- Holds the floor and roof plates of a quadcopter's body 30 mm apart, at the nose and at the tail.
- Datum: the floor's top face, on the post's axis.
- An M3 screw enters from each end: up to 5 mm deep at z 0, and 6 mm deep at z 30.
- A moulded wall slides down over the post. Its bore is 6.3 mm at the narrowest, half way up.
- Load: a 1 kg pack strapped on the roof and shared by eight posts, so about 12 N each in a 10 g jolt.
- The roof screws are undone at each repair.
- 48,000 a year.

Repeated undoing rules out threads in plastic, so the post is aluminium 6061-T6. Round drawn bar of 6 mm passes the wall's 6.3 mm bore with 0.15 mm to spare all round and needs no turning on its outside. It is cut to 30 mm, chamfered 0.3 mm at the ends so that the wall slides on, and drilled and tapped.

The thread is 7 mm deep at both ends, one more than the longest screw reaches, and the drill goes on to 8.5 mm for the tap's lead. Both ends are alike, so it can't be fitted upside down. About 11.5 mm stays solid in the middle. Round the thread 1.5 mm of metal is left, ample for 12 N.

The part in FreeCAD (millimetres):

```python
"""Long standoff."""

import math
import FreeCAD as App
import Part
from FreeCAD import Vector

CLEAR = 30
POST_D, POST_THREAD, POST_DRILL = 6, 7, 8.5


def half_section(points):
    """A turned piece's section, from (radius, z) points."""
    return Part.Face(Part.makePolygon([Vector(r, 0, z) for r, z in points + points[:1]]))


def drill_point(d):
    return d / 2 / math.tan(math.radians(59))


length = CLEAR

r, core, tip = POST_D / 2, 1.25, POST_DRILL + drill_point(2.5)
end = [(0, tip), (core, POST_DRILL), (core, POST_THREAD), (1.5, POST_THREAD), (1.5, 0), (r - 0.3, 0), (r, 0.3)]
post = half_section(end + [(x, length - z) for x, z in reversed(end)]).revolve(
    Vector(0, 0, 0), Vector(0, 0, 1), 360)

result = post
Part.show(result)
```
